The nut closes an armoured cable gland: it drives the armour clamp, covers the body's O-ring and lets the cable out. Its front rim is zero; positions are with the nut fully home.

- Body: hexagon face 0.5 mm ahead of the rim; 28.3 mm barrel; 2 mm O-ring in a 25.3 mm groove at 6 to 8.7 mm, 29.3 mm over the free ring; M28 × 1.5 thread from 8.7 to 22.5 mm.
- Clamp ring: 26 mm flange, back face at 24.5 mm, to be pushed forward.
- Thick cables leave the nut up to 5.2 mm further out. It must still seal.
- Cable: 20 mm outer sheath. A shrink sleeve must hold on the rear.
- Spanner: 32 mm, and the spanner on the body overhangs the nut's front.

Tightened to 35 N m, giving 4.1 kN. Outdoors; carries earth fault current. 10,000 a year.

Since the nut stops in different places, it seals on a long smooth bore. At 28.5 mm it squeezes the cord to 1.6 mm, or 20%. It reaches 8.7 mm deep, just to the start of the body's thread, so no thread touches the O-ring. A flare opening to 29.6 mm leads the ring in. With the nut 5.2 mm out, the bore still passes the groove's middle by 0.9 mm.

Behind the thread, a 2.5 mm relief lets the tool run out before the ledge at 24.5 mm. The 21.5 mm mouth clears the sheath, with a 1 mm radius where the cable bends. A 26.5 mm lip behind a 24 mm neck holds the sleeve.

The front barrel is 30.5 mm, so a 32 mm spanner passes over it. Leaded brass C360 conducts the fault and threads cleanly. The nut is sawn from hexagon bar, turned from both ends and nickel plated.

The model, in CadQuery:

```python
"""Cap nut."""

from math import cos, radians, sin, tan
import cadquery as cq

JOIN_D = 28  # joining thread, ISO 965 M28 x 1.5, 6H/6g
HEX_AF = 32  # DIN 475 spanner
HEX_D = 35.5  # over the turned corners
BEVEL = tan(radians(30))  # flanks of the hexagons
EDGE = 0.3
NUT_D, NUT_L = 30.5, 32.5
NUT_HEX_Z = 19
NECK_D, NECK_Z = 24, 27.3
LIP_D, LIP_T = 26.5, 1.4
LAND_D = 28.5  # smooth bore that squeezes the O-ring by 20%
LAND_L = 8.7  # long enough to keep the thread off the O-ring's groove at the stop
FLARE_D, FLARE_L = 29.6, 1.2  # 0.3 wider than the O-ring, to lead it in
RIM = 0.1  # edge break on thin rims
LEDGE_Z = 24.5
RUNOUT_D, RUNOUT_W = 28.2, 2.5  # relief for the threading tool
MOUTH_D, MOUTH_R = 21.5, 1  # passes an outer sheath of 20
NUT_CORNER_Z = (NUT_HEX_Z + (HEX_D - NUT_D) / 2 * BEVEL, NECK_Z - (HEX_D - NECK_D) / 2 * BEVEL)
LIP_ROOT_Z = NUT_L - LIP_T - (LIP_D - NECK_D) / 2 * BEVEL


def half(*corners):
    """Corners (diameter, z) as points of a half section."""
    return [(d / 2, z) for d, z in corners]


runout_z = LEDGE_Z - RUNOUT_W

# barrel, collar, conical shoulder, neck and lip
body = (
    cq.Workplane("XZ")
    .polyline(half((0, 0), (NUT_D - 2 * RIM, 0), (NUT_D, RIM), (NUT_D, NUT_HEX_Z),
                   (HEX_D, NUT_CORNER_Z[0]), (HEX_D, NUT_CORNER_Z[1]), (NECK_D, NECK_Z),
                   (NECK_D, LIP_ROOT_Z), (LIP_D, NUT_L - LIP_T), (LIP_D, NUT_L - EDGE),
                   (LIP_D - 2 * EDGE, NUT_L), (0, NUT_L)))
    .close()
    .revolve(360, (0, 0, 0), (0, 1, 0))
)

# spanner flats
hex_r = HEX_AF / 2 / cos(radians(30))
flats = (
    cq.Workplane("XY")
    .polyline([(hex_r * cos(radians(a)), hex_r * sin(radians(a))) for a in range(0, 360, 60)])
    .close()
    .extrude(NUT_L)
)

# sealing land, thread, relief, ledge and mouth
bore = (
    cq.Workplane("XZ")
    .polyline(half((0, 0), (FLARE_D, 0), (LAND_D, FLARE_L), (LAND_D, LAND_L),
                   (JOIN_D, LAND_L + (LAND_D - JOIN_D) / 2), (JOIN_D, runout_z), (RUNOUT_D, runout_z),
                   (RUNOUT_D, LEDGE_Z), (MOUTH_D + 2 * EDGE, LEDGE_Z), (MOUTH_D, LEDGE_Z + EDGE),
                   (MOUTH_D, NUT_L), (0, NUT_L)))
    .close()
    .revolve(360, (0, 0, 0), (0, 1, 0))
)

nut = body.intersect(flats).cut(bore)
result = nut.faces(">Z").edges(cq.selectors.RadiusNthSelector(0)).fillet(MOUTH_R)
```
